A small gearmotor drives a ball screw through a coupling, and this part holds it on the screw's axis. Distances are from the gearhead's front face and from the flat shelf below.

- Gearhead: 13 mm diameter, 16 long, axis 10 above the shelf. Its pilot is 6 mm across and 1.5 high; three M1.6 threads lie on a 10 mm circle, one straight above the axis. The motor follows behind.
- Coupling: begins 6 in front of the face.
- Shelf: 5 thick, with two 2.9 mm holes under the axis, 7 and 14 behind the face, countersunk on the far side.
- Two 2 mm pins stand 1 high on the shelf, 4.5 to one side of the axis, 2.5 and 15.5 behind the face.
- For service the motor must draw straight back out of the coupling without losing its line.
- Torque is at most 0.022 N m.

One is needed a year, for indoor use.

The motor's underside is only 3.5 mm above the shelf, so no screw head fits beneath it. The foot is therefore 3 mm thick and tapped M2.5, and the screws come up through the shelf.

A groove 2.05 mm wide and 1.5 mm deep runs the whole length of the foot and rides on both pins. It sets the motor's line sideways but leaves it free to slide, so the drive backs out of its coupling once the screws are out.

The upright is 4 mm thick, leaving 2 mm to the coupling. A reamed 6 mm hole centres the pilot, and M1.6 × 6 screws reach 2 mm into the gearhead. At 14 mm wide it is barely wider than the motor.

With 0.022 N m to resist, strength decides nothing. Aluminium 6061-T6, milled from a block, gives foot and upright in one piece.

The part in build123d (millimetres):

```python
"""Motor bracket."""

import math
from collections import namedtuple
from build123d import *

THREAD_PITCH = {1.6: 0.35, 2: 0.4, 2.5: 0.45, 3: 0.5, 4: 0.7, 6: 1}
CLEARANCE = {1.6: 1.8, 2: 2.4, 2.5: 2.9, 3: 3.4, 4: 4.5, 6: 6.6}
LEAD_IN = 0.3
DRILL_POINT = 140
PIN_D = 2
PILOT_D = 6
GEAR_CIRCLE, GEAR_ANGLES = 10, (90, 210, 330)
SCREW_H = 10
BRACKET_W, BRACKET_T, BRACKET_H, BRACKET_FOOT_L, BRACKET_FOOT_T = 14, 4, 17, 18, 3
BRACKET_SCREWS = (-7, -14)
GROOVE_Y, GROOVE_W, GROOVE_DEPTH = -4.5, PIN_D + 0.05, 1.5  # the bracket rides on its pins by a groove, so that the drive slides out of its coupling
DOWN = (0, 0, -1)
MINUS_X = (-1, 0, 0)
Holes = namedtuple("Holes", "kind d depth way at through", defaults=(False,))  # kind: drill, tap, ream, bore (flat) or sink


def polar(circle, angles, z=0, centre=(0, 0)):
    return [(centre[0] + circle / 2 * math.cos(math.radians(a)), centre[1] + circle / 2 * math.sin(math.radians(a)), z) for a in angles]


def pilot(holes):
    """Diameter and full depth of the drill that goes before a tap or a reamer."""
    if holes.kind == "tap":
        return holes.d - THREAD_PITCH[holes.d], holes.depth + 1.6 * THREAD_PITCH[holes.d]
    if holes.kind == "ream":
        return round(holes.d - 0.2, 1), holes.depth + 0.6
    return holes.d, holes.depth


def hole_shape(holes):
    """One hole, from its mouth along +z."""
    r, (d, deep) = holes.d / 2, pilot(holes)
    mouth = [(r + LEAD_IN, 0), (r, LEAD_IN)] if holes.kind == "ream" else [(r, 0)]
    if holes.kind == "sink":
        floor = [(0, r)]
    elif holes.through or holes.kind == "bore":
        floor = [(r, holes.depth), (0, holes.depth)]
    else:
        step = [(r, holes.depth), (d / 2, holes.depth)] if d < holes.d else []
        floor = [*step, (d / 2, deep), (0, deep + d / 2 / math.tan(math.radians(DRILL_POINT / 2)))]
    with BuildPart() as hole:
        with BuildSketch(Plane.XZ):
            Polygon((0, 0), *mouth, *floor, align=None)
        revolve(axis=Axis.Z)
    return hole.part


def drill(table):
    for holes in table:
        shape = hole_shape(holes)
        with Locations(*[Plane(at, z_dir=holes.way).location for at in holes.at]):
            add(shape, mode=Mode.SUBTRACT)


def block(x0, x1, y0, y1, z0, z1, mode=Mode.ADD):
    with Locations((x0, y0, z0)):
        Box(x1 - x0, y1 - y0, z1 - z0, align=Align.MIN, mode=mode)


GEAR_SCREWS = polar(GEAR_CIRCLE, GEAR_ANGLES)
BRACKET_SEATS = [
    Holes("ream", PILOT_D, BRACKET_T, MINUS_X, [(BRACKET_T, 0, SCREW_H)], True),
    Holes("drill", CLEARANCE[1.6], BRACKET_T, MINUS_X, [(BRACKET_T, y, SCREW_H + z) for y, z, _ in GEAR_SCREWS], True)]
BRACKET_HOLES = [*BRACKET_SEATS, Holes("tap", 2.5, BRACKET_FOOT_T, DOWN, [(x, 0, BRACKET_FOOT_T) for x in BRACKET_SCREWS], True)]
foot_edge = BRACKET_W / 2
table = BRACKET_HOLES

with BuildPart() as bracket:
    block(-BRACKET_FOOT_L, BRACKET_T, -BRACKET_W / 2, foot_edge, 0, BRACKET_FOOT_T)
    block(0, BRACKET_T, -BRACKET_W / 2, BRACKET_W / 2, 0, BRACKET_H)
    block(-BRACKET_FOOT_L, BRACKET_T, GROOVE_Y - GROOVE_W / 2, GROOVE_Y + GROOVE_W / 2, 0, GROOVE_DEPTH, Mode.SUBTRACT)
    drill(table)

result = bracket.part
```
